This housing joins a welding robot's elbow and forearm-roll drives, and the shoulder has to lift it. Datum: elbow axis (y, left) and arm centre; x forward, z up.

- Elbow reducer: face y = -25, pilot 136, sixteen M6 on 147.
- Its motor, in line: face y = 60, pilot 110, four M8 on 145. The input gear runs between them.
- Forearm axis: along x at z = 200. Bearing 145 × 15 at the front, x = 282; cable guide at the rear, x = 156.
- Roll gears in grease: wheel 132 over its tips; pinion 84, 105 away, 45° up to the left, driven from the rear.
- Cable box: face y = -88, M6 at x = 190 and 250, z = 174 and 226.
- Feeder bracket: three M8 on the reducer's face, radius 95, at 88, 112 and 136°.
- Stop post: 30 mm, radius 110 at 45°, 9.4 kN.

Peak elbow torque 1029 N m. 1,500 a year.

Weight here loads the shoulder, so the housing is A356 aluminium. One casting holds both axes, which keeps their distance and squareness in the machining. It is sand cast on its side, with a core for the roll gears' room, and machined from five sides.

The gears set the shape. The wheel's room is 142 mm, 5 mm clear of the tips all round, inside a 170 mm case, so the wall is 14 mm. A lobe up to the left holds the pinion, with 4 mm round it and a 10 mm wall.

The input gear must run true to the reducer. Its passage is therefore bored together with the reducer's seat, and the motor's seat is then centred on that passage.

The sixteen M6 holes stand half a pitch off the housing's axes, so the grease inlet at the rear passes between two of them. The stop post sits 36 mm deep in its own boss, and the socket, not the post's screw, takes the bending.

CAD program (CadQuery, mm):

```python
"""Elbow housing."""

import math
import cadquery as cq


def under(z, x=0, y=0):
    return cq.Plane((x, y, z), (1, 0, 0), (0, 0, -1))


def right(y, x=0, z=0):
    return cq.Plane((x, y, z), (1, 0, 0), (0, -1, 0))


def left(y, x=0, z=0):
    return cq.Plane((x, y, z), (1, 0, 0), (0, 1, 0))


def front(x, y=0, z=0):
    return cq.Plane((x, y, z), (0, 1, 0), (1, 0, 0))


def rear(x, y=0, z=0):
    return cq.Plane((x, y, z), (0, -1, 0), (-1, 0, 0))


def turn(plane, angle):
    """The plane, turned about its own normal."""
    return plane.rotated((0, 0, angle))


def polar(radius, angle, centre=(0, 0)):
    return (centre[0] + radius * math.cos(math.radians(angle)), centre[1] + radius * math.sin(math.radians(angle)))


def ring(diameter, count, start=0):
    """Spots evenly spaced on a bolt circle."""
    return tuple(polar(diameter / 2, start + 360 * k / count) for k in range(count))


def grid(xs, ys):
    return tuple((x, y) for x in xs for y in ys)


def rounded(x0, y0, x1, y1, r):
    """Outlines are circles (x, y, r), anticlockwise, joined by tangents; a negative r is a hollow. This one is a rectangle."""
    return ((x0 + r, y0 + r, r), (x1 - r, y0 + r, r), (x1 - r, y1 - r, r), (x0 + r, y1 - r, r))


class Thread:
    def __init__(self, pitch, drill, counterbore):
        self.pitch = pitch
        self.drill = drill
        self.counterbore = counterbore


G18 = 9.73  # G 1/8 pipe thread
THREAD = {
    4: Thread(0.7, 3.3, 8), 5: Thread(0.8, 4.2, 10), 6: Thread(1, 5, 11), 8: Thread(1.25, 6.8, 15),
    G18: Thread(0.907, 8.8, 16),
}


class Bolts:
    """A set of screws. The plane is the mouth of the tapped holes; grip is what lies between it and the heads."""

    def __init__(self, size, length, grip, spots, plane):
        self.size = size
        self.length = length
        self.grip = grip
        self.spots = spots
        self.plane = plane

    @property
    def tapped(self):
        return self.length - self.grip + 2 * THREAD[self.size].pitch

    @property
    def drilled(self):
        return self.tapped + 3 * THREAD[self.size].pitch


class Gear:
    def __init__(self, module, teeth):
        self.module = module
        self.teeth = teeth

    @property
    def radius(self):
        return self.module * self.teeth / 2

    @property
    def tip(self):
        return self.module * (self.teeth + 2)


class Cycloid:
    """A two-stage cycloidal reducer. z = 0 is the seat of its case; the output face is at z = high."""

    def __init__(self, thick, pilot, sunk, high, face):
        self.thick = thick
        self.pilot = pilot
        self.sunk = sunk
        self.high = high
        self.face = face


class Servo:
    """A servomotor with brake and encoder. z = 0 is its flange; the shaft points to -z."""

    def __init__(self, pilot, circle, flange):
        self.pilot = pilot
        self.circle = circle
        self.flange = flange


ELBOW_RISE = 200
DRAFT = 1.5  # degrees on castings
STOCK = 3
MID_H7 = 0.02  # over the nominal size of a large seat: the middle of its tolerance
LEAD_IN = 0.8
CENTRE = ((0, 0),)
HOME_HOLE = (4, 7)  # one on each side of a joint: a two-pin gauge enters both at its home position
L_UNIT = Cycloid(24, 186, 14, 55, 10)
U_UNIT = Cycloid(20, 136, 12, 45, 8)
CRANK_GAP = 2
U_MOTOR = Servo(110, 145, 12)
MOTOR_SEAT = ((U_MOTOR.pilot, 7), (55, 19), (48, 28))  # (diameter, depth): pilot, lip seal, passage
L_SEAT = right(-15)
U_STOP_R = 110
POST_SEAT = (30, 36)  # a stop post stands this deep in its casting, so that its screw bears no bending
ARM_SEAT_Y = L_SEAT.origin.y - L_UNIT.high
U_SEAT = right(ARM_SEAT_Y + U_UNIT.high)
U_MOTOR_AT = left(60)
U_HUB_R = 108
ELBOW_WEB = ((0, 0, U_HUB_R), (262, 124, 20), (262, 170, 20), (180, 170, 20), (112, 142, -44))
ELBOW_WEB_Y = (-22, 36)
ELBOW_POCKET = ((128, 14, 10), (212, 98, 8), (134, 82, 8))
GEAR_CASE_X, GEAR_CASE_R, LOBE_R, LOBE_END, LOBE_ANGLE = (156, 282), 85, 56, 246, 45
R_WHEEL = Gear(1.5, 86)
R_PINION = Gear(1.5, 54)
LOBE = polar(R_WHEEL.radius + R_PINION.radius, LOBE_ANGLE, (0, ELBOW_RISE))
GEAR_ROOM_X = (176, 255)
R_BEARING = (110, 145, 15)  # crossed rollers
R_FRONT = front(GEAR_CASE_X[1], 0, ELBOW_RISE)
R_REAR = turn(rear(GEAR_CASE_X[0], 0, ELBOW_RISE), -LOBE_ANGLE)
R_DRIVE = turn(rear(GEAR_CASE_X[0], *LOBE), -LOBE_ANGLE)
R_FRONT_SEAT, R_REAR_SEAT, R_DRIVE_SEAT = ((R_BEARING[1] + MID_H7, R_BEARING[2] + 2), (136, 28)), ((100, 15), (92, 21)), ((86, 21),)
R_SEATS = ((R_FRONT, R_FRONT_SEAT), (R_REAR, R_REAR_SEAT), (R_DRIVE, R_DRIVE_SEAT))
REAR_PADS = ((R_REAR, 126), (R_DRIVE, 110))
BOX_PAD, BOX_PAD_Y = rounded(166, 158, 274, 242, 14), -88
U_CASE_BOLTS = Bolts(6, 35, U_UNIT.thick, ring(147, 16, 180 / 16), U_SEAT)  # the grease inlet passes between two of them
U_MOTOR_BOLTS = Bolts(8, 30, U_MOTOR.flange, ring(U_MOTOR.circle, 4, 45), U_MOTOR_AT)
U_POST_SPOT, U_POST_BOSS = polar(U_STOP_R, 45), 32
U_POST_AT = right(U_SEAT.origin.y, *U_POST_SPOT)
U_POST_BOLT = Bolts(8, 80, 68, CENTRE, right(U_SEAT.origin.y + POST_SEAT[1], *U_POST_SPOT))
BRACKET_BOLTS = Bolts(8, 20, 6, tuple(polar(95, a) for a in (88, 112, 136)), U_SEAT)
R_CAP_BOLTS = Bolts(5, 20, 10, ring(157, 10, 18), R_FRONT)
R_PLATE_BOLTS = Bolts(5, 20, 12, ring(100, 4, 45), R_DRIVE)
GUIDE_BOLTS = Bolts(4, 16, 8, ring(112, 4, 45), R_REAR)
CABLE_BOX_BOLTS = Bolts(6, 16, 6, grid((190, 250), (174, 226)), right(BOX_PAD_Y))
U_INLET = Bolts(G18, 8, 0, CENTRE, rear(2 - U_HUB_R, -5))
R_PLUGS = Bolts(G18, 8, 0, tuple(polar(30, LOBE_ANGLE + a) for a in (-35, 35)), front(LOBE_END - 1, *LOBE))
ELBOW_HOME = under(-U_HUB_R, 0, -6)
U_CASE_SEAT = ((U_UNIT.pilot + MID_H7, U_UNIT.sunk + 2),)


def tangents(circles):
    """The arcs of an outline, as (start, middle, end); straight lines join them."""
    normals = []
    for (x0, y0, r0), (x1, y1, r1) in zip(circles, circles[1:] + circles[:1]):
        normals.append(math.degrees(math.atan2(y1 - y0, x1 - x0) - math.acos((r0 - r1) / math.hypot(x1 - x0, y1 - y0))))
    arcs = []
    for (x, y, r), a, b in zip(circles, normals[-1:] + normals, normals):
        sweep = (b - a) % 360 if r > 0 else -((a - b) % 360)
        arcs.append(tuple(polar(r, a + sweep * share, (x, y)) for share in (0, 0.5, 1)))
    return arcs


def outline(plane, circles):
    """An outline drawn on a plane, ready to extrude."""
    (start, middle, end), *others = tangents(circles)
    sketch = cq.Workplane(plane).moveTo(*start).threePointArc(middle, end)
    for start, middle, end in others:
        sketch = sketch.lineTo(*start).threePointArc(middle, end)
    return sketch.close()


def sink(plane, points, spots=CENTRE):
    """The cutter for a round shape, given as (radius, z) from its mouth inward, at each spot."""
    profile = [(0, points[0][1]), *points, (0, points[-1][1])]
    cutter = cq.Workplane("XZ").polyline(profile).close().revolve(360, (0, 0), (0, 1)).val()
    return cq.Workplane(plane).pushPoints(spots).eachpoint(lambda spot: cutter.moved(spot), True)


def bore(plane, diameter, depth, spots=CENTRE, above=0):
    return sink(plane, [(diameter / 2, above), (diameter / 2, -depth)], spots)


def seat(plane, steps):
    """A stepped bore, (diameter, depth) from the widest on, with a lead-in at its mouth."""
    points, z = [(steps[0][0] / 2 + LEAD_IN, 0)], -LEAD_IN
    for diameter, depth in steps:
        points += [(diameter / 2, z), (diameter / 2, -depth)]
        z = -depth
    return sink(plane, points)


def skim(plane, diameter):
    """What is machined off a round cast face, down to the plane."""
    return cq.Workplane(plane).circle(diameter / 2).extrude(STOCK + 2)


def tap(bolts, through=0, drilled=0):
    """Tapped holes: the thread at its major diameter, and the tap drill beyond it."""
    r, core = bolts.size / 2, THREAD[bolts.size].drill / 2
    blind = [(r, -bolts.tapped), (core, -bolts.tapped), (core, -(drilled or bolts.drilled))]
    return sink(bolts.plane, [(r, 0)] + ([(r, -through)] if through else blind), bolts.spots)


def reducer_room(plane, unit, motor_plane):
    """The core for the grease room behind a reducer and the way of its input gear"""
    deep, through = unit.sunk + CRANK_GAP + unit.face + 6, (plane.origin - motor_plane.origin).Length
    r, throat = unit.pilot / 2 - STOCK, MOTOR_SEAT[-1][0] / 2 - STOCK
    return sink(plane, [(r, 30), (r, 4 - deep), (r - 4, -deep), (48, -deep - 4), (36, 26 - through), (throat, 26 - through),
                        (throat, -through - 30)])


def elbow_casting():
    parting, x0, x1 = right(0), GEAR_CASE_X[0] + 1, GEAR_CASE_X[1] + STOCK
    lobe = (
        outline(front(x0), ((0, ELBOW_RISE, GEAR_CASE_R - 8), (*LOBE, LOBE_R)))
        .extrude(LOBE_END - x0)
        .faces(">X").edges().fillet(12)
    )
    web = (
        outline(parting, ELBOW_WEB).extrude(-ELBOW_WEB_Y[0], taper=DRAFT)
        .faces("<Y").edges().fillet(10)
        .union(
            outline(parting, ELBOW_WEB).extrude(-ELBOW_WEB_Y[1], taper=DRAFT)
            .faces(">Y").edges().fillet(10)
        )
    )
    post_boss = ((0, 0, U_HUB_R - 3), (*U_POST_SPOT, U_POST_BOSS))
    motor_seam = cq.selectors.BoxSelector(
        (-91, ELBOW_WEB_Y[1] - 0.1, -91), (91, ELBOW_WEB_Y[1] + 0.1, 91), boundingbox=True
    )
    elbow = (
        cq.Workplane(front(x0, 0, ELBOW_RISE)).circle(GEAR_CASE_R).extrude(x1 - x0)
        .union(lobe)
        .union(web)
        .union(outline(parting, BOX_PAD).extrude(STOCK - BOX_PAD_Y, taper=DRAFT))
        .union(outline(parting, post_boss).extrude(STOCK - U_SEAT.origin.y, taper=DRAFT))
        .union(cq.Workplane(left(0)).circle(90).extrude(U_MOTOR_AT.origin.y + STOCK, taper=DRAFT))
        .edges(motor_seam).fillet(5)
    )
    for plane, diameter in REAR_PADS:
        elbow = elbow.union(cq.Workplane(plane).workplane(offset=-2).circle(diameter / 2).extrude(2 + STOCK))
    pocket = (
        outline(right(ELBOW_WEB_Y[1] + 1), ELBOW_POCKET).extrude(36, taper=DRAFT)
        .faces("<Y").edges().fillet(5)
    )
    elbow = elbow.cut(pocket).cut(reducer_room(U_SEAT, U_UNIT, U_MOTOR_AT))
    # Room for the roll gears
    elbow = (
        elbow
        .cut(bore(front(GEAR_ROOM_X[1], 0, ELBOW_RISE), R_WHEEL.tip + 10, GEAR_ROOM_X[1] - GEAR_ROOM_X[0]))
        .cut(bore(front(LOBE_END - 11, *LOBE), R_PINION.tip + 8, LOBE_END - 11 - GEAR_ROOM_X[0]))
    )
    for plane, steps in R_SEATS:
        elbow = elbow.cut(bore(plane, steps[-1][0] - 2 * STOCK, steps[-1][1], above=10))
    return elbow


elbow = (
    elbow_casting()
    .cut(outline(U_SEAT, ((0, 0, U_HUB_R + 10), (*U_POST_SPOT, U_POST_BOSS + 6))).extrude(STOCK + 2))
    .cut(seat(U_SEAT, U_CASE_SEAT))
    .cut(seat(U_POST_AT, (POST_SEAT,)))
    .cut(skim(U_MOTOR_AT, 200))
    .cut(seat(U_MOTOR_AT, MOTOR_SEAT))
    .cut(skim(R_FRONT, 2 * GEAR_CASE_R + 4))
)
for plane, diameter in REAR_PADS:
    elbow = elbow.cut(skim(plane, diameter + 4))
elbow = elbow.cut(skim(right(BOX_PAD_Y, 220, ELBOW_RISE), 150))
for plane, steps in R_SEATS:
    elbow = elbow.cut(seat(plane, steps))
for bolts in (U_CASE_BOLTS, U_MOTOR_BOLTS, U_POST_BOLT, BRACKET_BOLTS, R_CAP_BOLTS, R_PLATE_BOLTS, GUIDE_BOLTS, CABLE_BOX_BOLTS):
    elbow = elbow.cut(tap(bolts))
for port in (U_INLET, R_PLUGS):
    elbow = elbow.cut(bore(port.plane, THREAD[G18].counterbore, 0, port.spots, above=3))
elbow = (
    elbow
    .cut(bore(ELBOW_HOME, *HOME_HOLE, above=3))
    .cut(tap(U_INLET, drilled=44))
    .cut(tap(R_PLUGS, through=10))
)

result = elbow
```
